- Bearing housing at each end of a swinging lift linkage; ten a year.
- Datum: the shoulder that meets the end of a cross tube, whose bore is 68.9 mm. The hub must centre itself in it.
- Round it sit a 15 mm plate, from 0 to 15 mm, and a 30 mm arm, from 53 to 83 mm. Both have 80.4 mm holes.
- Inside: a flanged bronze bush, 46 mm outside and 64 mm long, pressed in from the outer end. Its flange is 58 mm across.
- A 40 mm shaft runs through.
- A side plate stands 93 mm from the datum; the bush's flange takes 2 mm of that.
- Loads: 60 kN across the shaft, and 5 kN m of torque between arm and plate.
- Slow swinging in soil and water; greased by gun at 34 mm.

The hub is round throughout and gets welded to two neighbours, so it is turned from hollow bar in S355, which welds well. It is 80 mm across and 90 mm long, which leaves 1 mm between the bush's flange and the side plate.

A spigot 68.5 mm across and 10 mm long centres it in the tube before welding. The bush's seat is 46 mm in diameter and 66 mm deep, 2 mm deeper than the bush, so the flange always lands first. Beyond it the bore narrows to 42 mm, clear of the shaft.

The 17 mm wall takes 5 kN m at about 56 MPa of shear. Over 64 mm of bush, 60 kN makes 23 MPa.

Welding pulls the bore out of round, so the seat is finished afterwards, together with the M6 thread for the grease nipple.

The part in CadQuery (millimetres):

```python
"""Hub."""

import cadquery as cq

HEAVY_T = 15
RAM_Y, RAM_GAP = 226, 38  # middle of the cylinders; room for the rod eye
CROSS_TUBE_D, CROSS_TUBE_WALL = 88.9, 10  # the only way for torque from one arm to the other
HUB_D, HUB_L, HUB_BORE, HUB_SEAT_L, HUB_THROUGH = 80, 90, 46, 66, 42
HUB_Y = RAM_Y - RAM_GAP / 2 - HEAVY_T
WELD_PLAY = 0.4  # of a boss in the plate or tube that it is welded into
SPIGOT_D, SPIGOT_L = CROSS_TUBE_D - 2 * CROSS_TUBE_WALL - WELD_PLAY, 10  # centres the hub in the cross tube
NIPPLE_AT = RAM_Y - HUB_Y
PIN_EDGE = 1


def make_hub():
    spigot = cq.Workplane("XY").circle(SPIGOT_D / 2).extrude(-SPIGOT_L)
    nipple_hole = cq.Workplane("ZY").center(NIPPLE_AT, 0).circle(6 / 2).extrude(HUB_D)
    return (
        cq.Workplane("XY")
        .circle(HUB_D / 2)
        .extrude(HUB_L)
        .union(spigot)
        .faces("<Z")
        .edges()
        .chamfer(PIN_EDGE)
        .faces(">Z")
        .workplane(origin=(0, 0, HUB_L))
        .cboreHole(HUB_THROUGH, HUB_BORE, HUB_SEAT_L)
        .faces(">Z")
        .edges()
        .chamfer(PIN_EDGE)
        .cut(nipple_hole)
    )


result = make_hub()
```
